200 a year are needed to hang a belt-drive motor under a swinging arm and let it slide for belt tension.

Datum: table axis, arm's underside.
- Motor below, shaft up, 92 back from the axis: pilot 50 x 3, flange 60 square and 7 thick, four M5 x 12 screws on a 70 circle at 45°. Its flange seats 11 below the arm.
- Travel: 2 mm away from the axis to tension, 4 toward it to free the belt.
- Arm: four M5 threads at 48 either side, 64 and 86 back. From 64 back, the arm is open for 42 either side.
- Belt and pulleys reach 4.5 below the arm's underside; the belt way is 56 wide.
- Two jack screws push backward at 47 either side, 5.5 below the arm. Their blocks end 49 back.
- Surrounding frame: 58 either side, 126 back.
- Leads rise into the arm beside the motor: keep clear from 32 to 40 either side, 100 to 116 back.
- An M3 earth terminal is needed.
- Belt pull: allow 250 N.

The motor's face must sit 11 below the arm while the belt runs in the same space. So the plate is 11 thick only at its two ears, where it bears on the arm. Between them a 74 wide channel leaves a 6 mm web, 0.5 below the pulley.

S235 suits the motor's M5 threads, which have just 6 mm of web, and the edge that the jack screws push. The plate is milled from bar, motor side first, then the channel.

It is 112 wide at the ears and 62 behind them, where only the motor needs support and the leads rise past. It ends 123 back, so at full tension it stays 1 mm inside the frame. Its front edge at 54 leaves 5 to the jack blocks for the 4 mm of travel.

Four slots, 5.5 wide, allow the 6 mm stroke. Clamped at 6.5 kN each, the screws hold 4 x 6.5 x 0.12 = 3.1 kN, against 250 N. The M3 earth thread lies inboard of the slots, clear of their washers.

CAD program (FreeCAD, mm):

```python
"""Motor plate. Slides on its slots to tension the belt, which runs in its channel."""

import FreeCAD as App
import Part
from FreeCAD import Vector
from math import cos, radians, sin

LEAD_IN = 0.5
CLEARANCE = {3: 3.4, 4: 4.5, 5: 5.5, 6: 6.6, 8: 9.0}
SERVO_PILOT = 50
SERVO_PCD = 70
BELT_CENTRES = 92
MOUNT_W, MOUNT_TAIL_W, MOUNT_Y, MOUNT_T, MOUNT_WEB, MOUNT_R = 112, 62, (54, 96, 123), 11, 6, 5
MOUNT_SLOT = (-2, 4)  # the motor slides 2 out to tension the belt, and 4 in to take it off


def polar(r, angle):
    return r * cos(radians(angle)), r * sin(radians(angle))


def bolt_circle(d, count, start=0, centre=(0, 0)):
    return [(centre[0] + u, centre[1] + v) for u, v in (polar(d / 2, start + 360 * k / count) for k in range(count))]


def both(points):
    return [(s * u, v) for u, v in points for s in (1, -1)]


def on_z(z, points):
    return [(u, v, z) for u, v in points]


def raised(points, by):
    return [(u, v + by) for u, v in points]


MOUNT_BOLTS = both([(48, 64), (48, 86)])
TABLE_MOTOR_BOLTS = bolt_circle(SERVO_PCD, 4, 45, (0, BELT_CENTRES))
ARM_EARTH = (-41, 76)  # inboard of the slots, so that its lug passes their washers as the motor plate slides


def bore(part, at, d, depth):
    """Flat-bottomed holes from the mouths inward."""
    return part.cut([Part.makeCylinder(d / 2, depth, Vector(*p)) for p in at])


def lead_in(part, centre, d, size=LEAD_IN):
    """Chamfers the round edge of that centre and diameter."""
    rounds = [e for e in part.Edges if isinstance(e.Curve, Part.Circle)]
    return part.makeChamfer(size, [e for e in rounds if abs(2 * e.Curve.Radius - d) < 0.005 and (e.Curve.Center - Vector(*centre)).Length < 0.005])


def slot(u, v, length, width, z, height):
    """A slot along y, with its length between the centres of its ends."""
    r, h = width / 2, length / 2
    a, b = Vector(u + r, v - h, z), Vector(u + r, v + h, z)
    c, d = Vector(u - r, v + h, z), Vector(u - r, v - h, z)
    wire = Part.Wire([
        Part.LineSegment(a, b).toShape(),
        Part.Arc(b, Vector(u, v + h + r, z), c).toShape(),
        Part.LineSegment(c, d).toShape(),
        Part.Arc(d, Vector(u, v - h - r, z), a).toShape(),
    ])
    return Part.Face(wire).extrude(Vector(0, 0, height))


def mirrored_outline(half):
    return half + [(-u, v) for u, v in half[::-1]]


MOUNT_OUTLINE = mirrored_outline([(MOUNT_W / 2, MOUNT_Y[0]), (MOUNT_W / 2, MOUNT_Y[1]), (MOUNT_TAIL_W / 2, MOUNT_Y[1]), (MOUNT_TAIL_W / 2, MOUNT_Y[2])])
MOUNT_CHANNEL_W = MOUNT_TAIL_W + 2 * MOUNT_R + 2

corners = [Vector(*p) for p in on_z(-MOUNT_T, MOUNT_OUTLINE)]
part = Part.Face(Part.makePolygon(corners + corners[:1])).extrude(Vector(0, 0, MOUNT_T))
part = part.makeFillet(MOUNT_R, [e for e in part.Edges if e.BoundBox.ZLength > MOUNT_T / 2])

# belt channel
part = part.cut(Part.makeBox(MOUNT_CHANNEL_W, MOUNT_Y[2] - MOUNT_Y[0], MOUNT_T - MOUNT_WEB, Vector(-MOUNT_CHANNEL_W / 2, MOUNT_Y[0], MOUNT_WEB - MOUNT_T)))

# servo pilot
part = bore(part, [(0, BELT_CENTRES, -MOUNT_T)], SERVO_PILOT, MOUNT_T)
part = lead_in(part, (0, BELT_CENTRES, -MOUNT_T), SERVO_PILOT)

# tension slots
part = part.cut([slot(u, v, MOUNT_SLOT[1] - MOUNT_SLOT[0], CLEARANCE[5], -MOUNT_T, MOUNT_T) for u, v in raised(MOUNT_BOLTS, sum(MOUNT_SLOT) / 2)])

# motor threads, M5, and earth thread, M3
part = bore(part, on_z(-MOUNT_T, TABLE_MOTOR_BOLTS), 5, MOUNT_WEB)
part = bore(part, on_z(-MOUNT_T, [ARM_EARTH]), 3, MOUNT_T)

result = part
Part.show(result)
```
